Design the driven gear of a lifting deck. A motor's pinion turns it half a turn up and half a turn back, and its shaft works the cranks that raise a 1,000 kg load.

- Pinion: 17 teeth, module 3, 20°, hardened, with crowned flanks. Centre distance 67.5 mm. Its teeth are 34 mm long and overlap the gear at both sides.
- Shaft: 40 mm seat with a 12 × 8 mm key, 28 mm long, standing 3 mm proud. A shoulder on one side and a collar on the other leave 28 mm for the gear.
- Torque on the shaft: 260 Nm rated, 350 Nm peak, at 42° a second.
- The shaft bends under load, so the gear leans slightly.
- The deck's underside comes within 48 mm of the shaft's axis.
- Greased, in a dusty hall; 100 a year.

Centres of 67.5 mm at module 3 mean 45 teeth in all, so this gear has 28. Its outside diameter is 90 mm, which passes 3 mm under the deck.

At 260 Nm the teeth carry 260 / 0.042 = 6.2 kN. Contact stress is estimated at about 1,350 MPa, still to be tested, so the gear is made of 42CrMo4 and hardened. The pinion's crowning deals with the lean, so these flanks stay straight and can be hobbed plainly. Each tooth is thinned by 0.2 mm for backlash.

The key sees 260 / 0.020 = 13 kN on 28 × 3 mm, or 155 MPa, and 208 MPa at the peak. That is why the gear uses the full 28 mm between shoulder and collar.

The body is a plain disc without a hub, with almost 15 mm of steel between keyway and tooth roots. The blank is turned, broached and hobbed, then hardened. The bore is ground last, because hardening moves it. Both ends of the bore have a 0.5 mm lead-in.

The model, in build123d:

```python
"""Lift gear."""

import math
from build123d import *

Z = Vector(0, 0, 1)
CUT = Mode.SUBTRACT
LEAD_IN = 0.5
GEAR_KEY = (12, 8, 5)
GEAR_SEAT_D = 40
HUB_W = 28
MODULE = 3
GEAR_TEETH = 28
BACKLASH = 0.2


def outline(points):
    """A face through corners (u, v); a third number rounds that corner."""
    corners, edges = [], []
    for before, here, after in zip([points[-1], *points], points, [*points[1:], points[0]]):
        p = Vector(here[:2])
        if len(here) < 3:
            corners.append([p])
            continue
        a, b = (Vector(before[:2]) - p).normalized(), (Vector(after[:2]) - p).normalized()
        half = math.radians(a.get_angle(b)) / 2
        reach = here[2] / math.tan(half)
        corners.append([p + a * reach, p + (a + b).normalized() * (here[2] / math.sin(half) - here[2]), p + b * reach])
    for corner, after in zip(corners, [*corners[1:], corners[0]]):
        if len(corner) == 3:
            edges.append(Edge.make_three_point_arc(*corner))
        if (corner[-1] - after[0]).length > 1e-6:
            edges.append(Edge.make_line(corner[-1], after[0]))
    return Face(Wire(edges))


def turned(profile, mode=Mode.ADD):
    """Revolves (diameter, z) corners about z."""
    revolve(Plane.XZ * outline([(p[0] / 2, *p[1:]) for p in profile]), Axis.Z, mode=mode)


def keyway_top(d, key):
    return d / 2 - key[2] + key[1] + 0.3


def chamfered(d, z0, z1, way=1):
    """The wall of a bore (or, with way -1, of a disc) with a lead-in at both ends."""
    return [(d + 2 * way * LEAD_IN, z0), (d, z0 + LEAD_IN), (d, z1 - LEAD_IN), (d + 2 * way * LEAD_IN, z1)]


def keyed_bore(d, key, z0, z1, turns=(0,)):  # the keyway's corners are drawn sharp; the broach rounds them
    turned([(0, z0), *chamfered(d, z0, z1), (0, z1)], CUT)
    for turn in turns:
        with Locations(Rot(0, 0, turn) * Pos(0, 0, z0)):
            Box(keyway_top(d, key), key[0], z1 - z0, align=(Align.MIN, Align.CENTER, Align.MIN), mode=CUT)


def gear_outline(teeth):
    """Involute teeth of 20 degrees, the first on +x."""
    # The roots are drawn sharp; the hob rounds them
    pitch = MODULE * teeth / 2
    base, tip, root = pitch * math.cos(math.radians(20)), pitch + MODULE, pitch - 1.25 * MODULE
    involute = lambda r: math.tan(a := math.acos(min(base / r, 1))) - a
    half = lambda r: (math.pi * MODULE / 2 - BACKLASH) / 2 / pitch + involute(pitch) - involute(r)
    at = lambda r, a: Vector(r * math.cos(a), r * math.sin(a))
    radii, edges = [max(base, root) + (tip - max(base, root)) * (k / 5) ** 1.5 for k in range(6)], []
    for k in range(teeth):
        mid, step = 2 * math.pi * k / teeth, 2 * math.pi / teeth
        rise, fall = [at(r, mid - half(r)) for r in radii], [at(r, mid + half(r)) for r in reversed(radii)]
        foot, after = at(root, mid + half(root)), at(root, mid + step - half(root))
        edges += [Edge.make_spline(rise), Edge.make_three_point_arc(rise[-1], at(tip, mid), fall[0]), Edge.make_spline(fall), Edge.make_three_point_arc(foot, at(root, mid + step / 2), after)]
        if base > root:
            edges += [Edge.make_line(at(root, mid - half(root)), rise[0]), Edge.make_line(fall[-1], foot)]
    return Face(Wire(edges))


with BuildPart() as p:
    extrude(gear_outline(GEAR_TEETH), HUB_W, dir=Z)
    keyed_bore(GEAR_SEAT_D, GEAR_KEY, 0, HUB_W)

result = p.part
```
